Two of these frames, one near each end, hold together a loose rack that slides into a round steam chamber of 247 mm bore; that makes 4,000 a year. Each is welded to six tray runners, three a side, whose outer faces are 186 mm apart and whose undersides are at 0, 44 and 88 mm. The rear frame also carries the trays' stop, an upright 4 mm rod welded to its back at the middle of top and bottom. A lifting fork needs at least 15 mm under the lowest runner, and the top layer needs at least 40 mm above its runner's underside. Soft sleeves, 1 mm thick, go over the two lower corners, on which the rack stands. The loaded rack weighs 60 N, half of it on each frame, and it meets steam at 138 °C in every cycle.

The frame has to be as large as a round bore allows, and smooth, since it is washed by hand. I bend it from 4 mm 304 rod, which welds to the runners and stands the steam.

On its centreline it is 190 wide and 160 mm high, with 10 mm corners. That leaves 186 mm inside for the runners and 156 mm of height, against the 143 mm that the layers ask for. The corners decide the fit. Their centres lie √(85² + 70²) = 110.1 mm from the middle, and the rod's outside is 12 mm further, at 122.1. The sleeves bring the lower ones to 123.1 in a bore of 123.5 mm radius. Another 10 mm of height would not go in.

One radius throughout means one bending tool. The ends butt at the middle of the bottom, away from the runners' welds. If they only met, a slit of some 0.1 mm would stay and hold dirt, so they are welded there and ground flush with the 4 mm rod. The sleeves are threaded on before that weld and after the runners' welds, and the rear frame's stop goes on last, over the ground joint.

The model, in OpenSCAD:

```openscad
// Rack hoop. It stands upright, with the origin on the rod's centreline at the middle of the bottom.
// The lowest runner's underside, from which the brief counts, is at z = 22.

$fn = 96;

HOOP = [190, 160];
HOOP_R = 10;
ROD = 4;

// Closed ring of round rod, swept along stations [x, z, angle of the outward normal].
module wire(d, stations) {
    n = $fn;
    count = len(stations);
    points = [
        for (s = stations, i = [0 : n - 1])
            let (t = 360 * i / n, u = d / 2 * cos(t))
                [s[0] + u * cos(s[2]), d / 2 * sin(t), s[1] + u * sin(s[2])]
    ];
    sides = [
        for (k = [0 : count - 1], i = [0 : n - 1])
            let (j = (i + 1) % n, next = (k + 1) % count)
                [k * n + j, k * n + i, next * n + i, next * n + j]
    ];
    polyhedron(
        points = points,
        faces = sides,
        convexity = 4
    );
}

// Centres of the bends, in the order of the path
BENDS = [
    for (c = [[1, 0], [1, 1], [-1, 1], [-1, 0]])
        [c[0] * (HOOP[0] / 2 - HOOP_R),
         c[1] == 0 ? HOOP_R : HOOP[1] - HOOP_R]
];
STEPS = $fn / 4;

// The rod's ends are welded at the middle of the bottom and ground flush, so the path closes.
HOOP_PATH = [
    for (b = [0 : 3], i = [0 : STEPS])
        let (a = 90 * (b - 1 + i / STEPS))
            [BENDS[b][0] + HOOP_R * cos(a), BENDS[b][1] + HOOP_R * sin(a), a]
];

wire(ROD, HOOP_PATH);
```
